Background: 18 coils are wound by needle straight onto the teeth of a motor stator. An insulating cap on each end of the stack has to guide the wire and keep it off the iron. The same cap serves both ends. z = 0 is the end of the stack.

- Teeth: 5.2 mm wide, every 20° from 0°, roots at radius 40.5, bore 52 mm.
- Stack holes for location: 2 mm at radius 42.4, at 80°, 180°, 280°.
- Coils: 0.85 mm copper wire, 0.91 to 0.94 mm over its grade 2 enamel, between radius 28.1 and 40; 3 mm of surface from wire to iron.
- Slot liners: 0.25 mm aramid paper laminate against the teeth's flanks, standing 3 mm out of each end of the stack.
- Wire ends must stand upright at radius 27.4 and 40.9 on each tooth's centreline, for a ring-shaped circuit board 1.6 mm thick. They end at z = 13.4.
- That board has 2 mm holes at radius 42.4, at 10°, 130°, 230°.
- The housing bore around it is 90 mm at the rear end and 89 mm at the front.
- Winding at up to 131 °C, then varnish.
- 10,000 a year.

PPS-GF40 stays stiff at 131 °C and fills thin walls, so the whole cap is one moulding, parted at the face that lies on the stack.

Each tooth gets a saddle with 3 mm straight flanks. The slot liners cover these flanks, so the wire first touches the saddle 3 mm from the iron, which is the creepage asked for. Its top is a half round of 2.6 mm radius, so the wire is never bent sharply. The saddle is hollow from below, with a wall of about 1.2 mm.

Posts inside and a ring wall outside, both 11 mm high, keep the coil in place and carry the board. Slots cut into them are 0.86 mm wide at the floor. They grip the enamelled wire and hold its end upright under its hole.

Three short pegs enter the stack and three long ones, reaching z = 14, centre the board before the wires meet it. Both sets are unevenly spaced, so neither part can go on turned.

CAD program (FreeCAD, mm):

```python
"""Coil former. End cap of all teeth; z = 0 lies on the stack."""

import math
import FreeCAD as App
import Part
from FreeCAD import Vector

DRAFT = 1
SLOTS = 18
SLOT_ANGLE = 360 / SLOTS
STATOR_ID = 52
TOOTH_W = 5.2
TOOTH_ROOT = 40.5
PEG_AT = 42.4
PEG_HOLE = 2
PEG_L = 2.5
PEG_ANGLES = (80, 180, 280)  # uneven, so that the formers and the board go on one way only
BOARD_PEG_ANGLES = (10, 130, 230)
BOARD_PEG_L = 3
FORMER_D = 87.2
FORMER_T = 1.2
FORMER_H = 11
CAP_FLANK = 3  # straight side of a tooth's cap: the creepage from wire to iron
POST_W = 4.6
FORMER_WALL = 1.5
WIRE_SLOT = (0.86, 6.2)  # width and floor; it grips the enamelled wire
COIL_SPAN = (28.1, 40)
COIL_ENDS = (27.4, 40.9)  # their pads on the board keep 3 of air to the housing outside it and to a metal hub inside it (IEC 60664-1)

Z = Vector(0, 0, 1)


def polar(radius, degrees, z=0):
    a = math.radians(degrees)
    return Vector(radius * math.cos(a), radius * math.sin(a), z)


def slope(degrees):
    return math.tan(math.radians(degrees))


def around(shape):
    """Copies of a shape, one per slot."""
    return [shape.rotated(Vector(), Z, i * SLOT_ANGLE) for i in range(SLOTS)]


def rectangle(length, width, z):
    x, y = length / 2, width / 2
    return Part.makePolygon([Vector(-x, -y, z), Vector(x, -y, z), Vector(x, y, z), Vector(-x, y, z), Vector(-x, -y, z)])


def rounded_rectangle(length, width, radius, z):
    x, y = length / 2 - radius, width / 2 - radius
    centres = [(x, y), (-x, y), (-x, -y), (x, -y)]
    arcs = [Part.makeCircle(radius, Vector(cx, cy, z), Z, 90 * i, 90 * i + 90) for i, (cx, cy) in enumerate(centres)]
    edges = []
    for i, arc in enumerate(arcs):
        following = arcs[(i + 1) % 4]
        edges += [arc, Part.makeLine(arc.Vertexes[-1].Point, following.Vertexes[0].Point)]
    return Part.Wire(edges)


def slotted_ring(z):
    """Outline of the room inside the wall, with a flat at each tooth."""
    radius = (TOOTH_ROOT + z * slope(DRAFT)) / math.cos(math.radians(SLOT_ANGLE / 2))
    return Part.makePolygon([polar(radius, (i % SLOTS + 0.5) * SLOT_ANGLE, z) for i in range(SLOTS + 1)])


PEGS = [polar(PEG_AT, a, -PEG_L) for a in PEG_ANGLES]

post_in, post_out = STATOR_ID / 2 + 0.2, COIL_SPAN[0] - 0.2
side, top = TOOTH_W / 2 - FORMER_T, CAP_FLANK + TOOTH_W / 2 - FORMER_T

x = post_out + 0.6
corners = [Vector(x, -side - 0.1, 0), Vector(x, side + 0.1, 0), Vector(x, side, top), Vector(x, -side, top)]
hollow = Part.Face(Part.makePolygon(corners + corners[:1])).extrude(Vector(TOOTH_ROOT - post_out - 1.2, 0, 0))
hollow = hollow.makeFillet(side - 0.1, [e for e in hollow.Edges if e.BoundBox.XLength > 1 and abs(e.CenterOfMass.z - top) < 1e-4])

x, y = post_out - 0.5, TOOTH_W / 2
flanks = Part.makePolygon([Vector(x, -y, CAP_FLANK), Vector(x, -y, 0), Vector(x, y, 0), Vector(x, y, CAP_FLANK)])
crown = Part.Arc(Vector(x, y, CAP_FLANK), Vector(x, 0, CAP_FLANK + y), Vector(x, -y, CAP_FLANK)).toShape()
cap = Part.Face(Part.Wire(flanks.Edges + [crown])).extrude(Vector(TOOTH_ROOT - post_out + 1, 0, 0))

inset = FORMER_H * slope(DRAFT)
post = Part.makeLoft([
    rounded_rectangle(post_out - post_in, POST_W, 0.4, 0),
    rounded_rectangle(post_out - post_in - 2 * inset, POST_W - 2 * inset, 0.4 - inset, FORMER_H),
], True, True).translated(Vector((post_in + post_out) / 2, 0, 0))
tooth = cap.cut(hollow).fuse(post).removeSplitter()

wall = 2 * (TOOTH_ROOT + FORMER_WALL + 0.6)
section = [(0, 0), (FORMER_D, 0), (FORMER_D - 0.1, FORMER_T), (wall + 0.2, FORMER_T), (wall - 0.1, FORMER_H), (0, FORMER_H), (0, 0)]
p = Part.Face(Part.makePolygon([Vector(d / 2, 0, z) for d, z in section])).revolve(Vector(), Z, 360)
p = p.cut(Part.makeLoft([slotted_ring(0), slotted_ring(FORMER_H)], True, True))
pegs = [Part.makeCone(PEG_HOLE / 2 - 0.2, PEG_HOLE / 2 - 0.1, PEG_L, at) for at in PEGS]
p = p.multiFuse(around(tooth) + pegs).removeSplitter()

# slots in posts and wall anchor both ends of each coil, and hold them upright for the board
growth = 2 * (FORMER_H - WIRE_SLOT[1]) * slope(DRAFT)
wire_slot = Part.makeLoft([
    rectangle(4, WIRE_SLOT[0], WIRE_SLOT[1]),
    rectangle(4 + growth, WIRE_SLOT[0] + growth, FORMER_H),
], True, True)
for radius in COIL_ENDS:
    p = p.cut(around(wire_slot.translated(Vector(radius, 0, 0))))

# pegs centre the board before the wires reach it
board_pegs = [
    Part.makeCone(PEG_HOLE / 2 + 0.1, PEG_HOLE / 2 - 0.1, FORMER_H + BOARD_PEG_L - FORMER_T, polar(PEG_AT, a, FORMER_T))
    for a in BOARD_PEG_ANGLES
]
result = p.multiFuse(board_pegs).removeSplitter()
Part.show(result)
```
